- The pinion that drives the output wheel of a small servo, and carries the wheel that drives it. 50,000 a year.
- Datum: its own axis, z = 0 at its lower end.
- Output wheel: 32 teeth, module 0.3, 20 degrees, shifted in by 0.55, 6.15 mm away, at z = 0.17 to 3.27. The ratio is 3.56 to 1.
- Load at stall: 0.194 N m, or 144 N at the teeth.
- Carried wheel: hardened, z = 3.47 to 4.82. Its bore is 2.5, with nine keyways 0.6 wide out to 2.9.
- It turns on a fixed, greased pin of 1.23.
- Room: a fixed boss at z = 5.17, and a gear on the same pin that ends at z = -0.03. Another gear's rim, just below z = 0, comes within 1.08 of the axis, and its hub stays 2.1 away.

With 144 N on teeth of module 0.3, the steel must be hard: 420 stainless, turned, hobbed and then hardened.

- The ratio asks for nine teeth. At 20 degrees these would be undercut, so they are shifted out by 0.55. That also thickens the roots and leaves a rim of 0.52 round the 1.25 bore.
- The tip diameter is 3.58, which clears the neighbouring hub by 0.3.
- The teeth are hobbed from end to end. Above z = 3.47 they are turned down to stubs 2.91 across, 0.01 over the wheel's keyways. The stubs are the keys, so torque does not depend on the press fit.
- The lowest 0.17 is a plain spigot, 1.9 across. It lifts the teeth away from the rim that reaches under them.
- The length is 5.1, which leaves 0.07 under the boss and 0.03 over the gear below.

The model, in CadQuery:

```python
"""Third pinion."""

import math
import cadquery as cq

MODULE = 0.3
STAGE_4 = (9, 32, 6.15, 0.05, 0)
PRESSURE_ANGLE = 20
SHIFT = 0.55


def pinion_d(stage):
    return MODULE * (stage[0] + 2 + 2 * SHIFT) - stage[3]


MID_BORE = 1.25
PRESS = 0.01  # the carried wheel is pressed onto the ground stubs of the teeth
WHEEL_3_Z = 20.3
WHEEL_3_BORE = 2.9
PINION_3_Z, PINION_3_L, SPIGOT_D = 16.83, 5.1, 1.9  # a plain spigot keeps the teeth off the rim that reaches under them
OUT_WHEEL_Z = 17


def polar(r, degrees):
    return (r * math.cos(math.radians(degrees)), r * math.sin(math.radians(degrees)))


def involute_outline(teeth, shift, tip_d, thinner=0.0):
    """Involute teeth with the first on +X, thinner by so much on the pitch circle."""
    alpha, pitch_r = math.radians(PRESSURE_ANGLE), MODULE * teeth / 2
    base_r, tip_r, root_r = pitch_r * math.cos(alpha), tip_d / 2, pitch_r - MODULE * (1.25 - shift)
    half = (MODULE * (math.pi / 2 + 2 * shift * math.tan(alpha)) - thinner) / (2 * pitch_r) + math.tan(alpha) - alpha
    rolls = [math.sqrt(max((r / base_r) ** 2 - 1, 0)) for r in (root_r, tip_r)]
    steps = [rolls[0] + (rolls[1] - rolls[0]) * math.sqrt(k / 4) for k in range(5)]
    flank = [(base_r * math.hypot(1, t), math.degrees(half - t + math.atan(t))) for t in steps]
    foot, pitch = flank[0][1], 360 / teeth
    outline = cq.Workplane("XY").moveTo(*polar(root_r, -foot))
    for at in (k * pitch for k in range(teeth)):
        rising = [polar(r, at - a) for r, a in flank]
        falling = [polar(r, at + a) for r, a in reversed(flank)]
        roots = [polar(root_r, at + a) for a in (foot, pitch / 2, pitch - foot)]
        if root_r < base_r:
            outline = outline.lineTo(*rising[0])
        outline = (
            outline.spline(rising[1:], includeCurrent=True)
            .threePointArc(polar(tip_r, at), falling[0])
            .spline(falling[1:], includeCurrent=True)
        )
        if root_r < base_r:
            outline = outline.lineTo(*roots[0])
        outline = outline.threePointArc(roots[1], roots[2])
    return outline.close()


def pinion_outline(stage):
    return involute_outline(stage[0], SHIFT, pinion_d(stage))


def stepped_pinion(stage, length, bore, seat_d, seat_from, seat_to, press=PRESS):
    """The teeth run from end to end; where the wheel sits they are turned down to stubs."""
    seat = (
        cq.Workplane("XY")
        .workplane(offset=seat_from)
        .circle(pinion_d(stage))
        .circle((seat_d + press) / 2)
        .extrude(seat_to - seat_from)
    )
    return (
        pinion_outline(stage)
        .extrude(length)
        .cut(seat)
        .faces("<Z")
        .workplane(origin=(0, 0, 0))
        .hole(bore)
    )


blank = stepped_pinion(STAGE_4, PINION_3_L, MID_BORE, WHEEL_3_BORE, WHEEL_3_Z - PINION_3_Z, PINION_3_L)
spigot = (
    cq.Workplane("XY")
    .circle(pinion_d(STAGE_4))
    .circle(SPIGOT_D / 2)
    .extrude(OUT_WHEEL_Z - PINION_3_Z)
)

result = blank.cut(spigot)
```
